Two big eyes give a toy robot its face. For each, design the cup that surrounds a red lens lit from behind. The cup should glow too, in a warm colour of its own.

The cup pushes onto a round ring on the face plate. Measured from the plate's surface, the ring is 3 mm high and 22.08 mm in diameter, with a rounded bead that stands 0.15 mm proud at a height of 1.7 mm. The lens sits inside the ring, is nowhere wider than 19.8 mm, and its dome ends 11.8 mm from the plate. The cup must protect that dome when the robot falls on its face, yet leave it in view.

The plate's nearest edge is 14.2 mm from the eye's centre, and the two eyes are 34.2 mm apart. A child fits the cups by hand, with no glue. We need 200,000 a year.

The cup is a short tube in clear amber ABS, injection moulded, so light from the lens shows through it. It is 12.8 mm long and stands 1 mm beyond the dome, so a flat floor meets the rim first.

Its seat has a 22.0 mm bore, which grips the ring by 0.08 mm. A shallow groove in the seat takes the bead, so the cup clicks home without glue. The groove is only 0.2 mm deep and rounded, so the core can be pulled out of it without a moving part in the mould.

The wall is 1.4 mm at the foot, where it is stretched over the bead, and 1.2 mm at the waist. Twelve outside ribs, 8.7 mm long, give the fingers a hold. They reach a radius of 13.4 mm, which stays inside the plate's edge at 14.2 and leaves 7.4 mm between the two eyes.

The part in CadQuery (millimetres):

```python
"""Eye cup."""

import cadquery as cq

WALL = 1.2
LEAD = 0.3  # lead-in of pegs and bores
GAP = 0.1  # between pieces that only pass each other
RING = 0.2  # of beads, which strip from the mould
EYE_L = 12.8
EYE_FOOT, EYE_WAIST, EYE_RIM = 12.4, 12, 11.2
EYE_RIBS, EYE_RIB_R, EYE_RIB_W, EYE_RIB_L = 12, 13.4, 1.8, 8.7
EYE_SEAT = 11
EYE_SEAT_L = 3
BEAD_Z = 1.7
BEAD_R = 0.7


def bead(radius):
    """Where the middle of a bead lies that stands proud of a seat of this radius."""
    return radius + RING - BEAD_R


cup = (
    cq.Workplane("XZ")
    .polyline([
        (EYE_SEAT + LEAD, 0), (EYE_FOOT, 0), (EYE_WAIST, EYE_RIB_L), (EYE_RIM, EYE_L - 1.4), (EYE_RIM - 0.05, EYE_L - LEAD), (EYE_RIM - LEAD, EYE_L),
        (EYE_RIM - 1.1, EYE_L), (EYE_RIM - WALL, EYE_L - LEAD), (EYE_RIM - WALL + GAP, EYE_L - 1.6), (EYE_WAIST - WALL, EYE_RIB_L), (EYE_SEAT, EYE_SEAT_L), (EYE_SEAT, LEAD),
    ])
    .close()
    .revolve(360, (0, 0, 0), (0, 1, 0))
)
groove = (
    cq.Workplane("XZ")
    .moveTo(bead(EYE_SEAT), BEAD_Z)
    .circle(BEAD_R)
    .revolve(360, (0, 0, 0), (0, 1, 0))
)

rib_depth = EYE_RIB_R - EYE_WAIST + 0.6
ribs = (
    cq.Workplane("XY")
    .polarArray(EYE_RIB_R - rib_depth / 2, 0, 360, EYE_RIBS)
    .rect(rib_depth, EYE_RIB_W)
    .extrude(EYE_RIB_L, taper=2)
)

notches = (  # notches in the rim
    cq.Workplane("XY")
    .workplane(offset=EYE_L)
    .polarArray(EYE_RIM - 0.6, 0, 360, EYE_RIBS)
    .rect(3, 1.1)
    .extrude(-0.25)
)

result = cup.cut(groove).union(ribs).cut(notches)
```
